- Job: give a drone's spray tank a threaded mouth for a hand-tightened cap. Heights are from the flat on the tank's top.
- Tank: HDPE, 3 mm wall, with a 106 mm round hole in the flat.
- Cap: 112 mm thread of 3 mm pitch, reaching 13.5 mm down from the neck's top face. Its rim needs some clearance above the tank.
- The cap's soft gasket begins at 102 mm diameter and seals on the neck's top face.
- A strainer basket hangs inside, 89 mm across, with a 101 mm flange resting on the same face.
- The joint to the tank must be leak-tight for good. The tank is vented.
- Pesticides, fertiliser and sun; cap torque about 3 N m.
- 200 a year.

A joint that never leaks is easiest if neck and tank melt into one, so the neck is HDPE like the tank and is spin-welded on. At 200 a year I turn it from thick-walled tube and need no threading mould.

A pilot 105.9 mm across drops 3 mm into the 106 mm hole and centres the neck while it spins. The shoulder outside it, out to 112 mm, is the welding face.

The neck stands 17 mm high, so the cap's rim stops 3.5 mm above the tank. The bore is 100 mm for most of the height and narrows to 90 mm in the top 4 mm. This lip carries the strainer's flange and lets the 89 mm basket through. A 1.5 mm chamfer starts the thread and leaves the top face 109 mm across, so the gasket seals on a band 3.5 mm wide.

The model, in FreeCAD:

```python
"""Filler neck."""

import FreeCAD as App
import Part
from FreeCAD import Vector

TANK_WALL = 3
NECK_D = 112
NECK_TOP = 151
MOUTH_D = 90
NECK_HOLE, NECK_BORE, NECK_LIP, WELD_PLAY = 106, 100, 4, 0.1  # the threaded neck is spin-welded into the tank
MOUND_TOP = 134  # the flat on the tank's top; this and NECK_TOP are heights above the tank's floor, but the model's z = 0 is the flat


def half_section(points):
    """(r, z) points, to be revolved about z."""
    corners = [Vector(r, 0, z) for r, z in points]
    return Part.Face(Part.makePolygon(corners + corners[:1]))


def stub_profile(d, hole, length):
    """A stub on the tank's wall, from its sealing face to the end of its pilot."""
    pilot = (hole - WELD_PLAY) / 2
    return [(d / 2 - 1.5, length), (d / 2, length - 1.5), (d / 2, 0), (pilot, 0), (pilot, 0.5 - TANK_WALL), (pilot - 0.5, -TANK_WALL)]


NECK_L = NECK_TOP - MOUND_TOP
NECK_INSIDE = [(NECK_BORE / 2, -TANK_WALL), (NECK_BORE / 2, NECK_L - NECK_LIP - 3), (MOUTH_D / 2, NECK_L - NECK_LIP), (MOUTH_D / 2, NECK_L)]

neck = half_section(stub_profile(NECK_D, NECK_HOLE, NECK_L) + NECK_INSIDE).revolve(Vector(0, 0, 0), Vector(0, 0, 1), 360)

result = neck
Part.show(result)
```
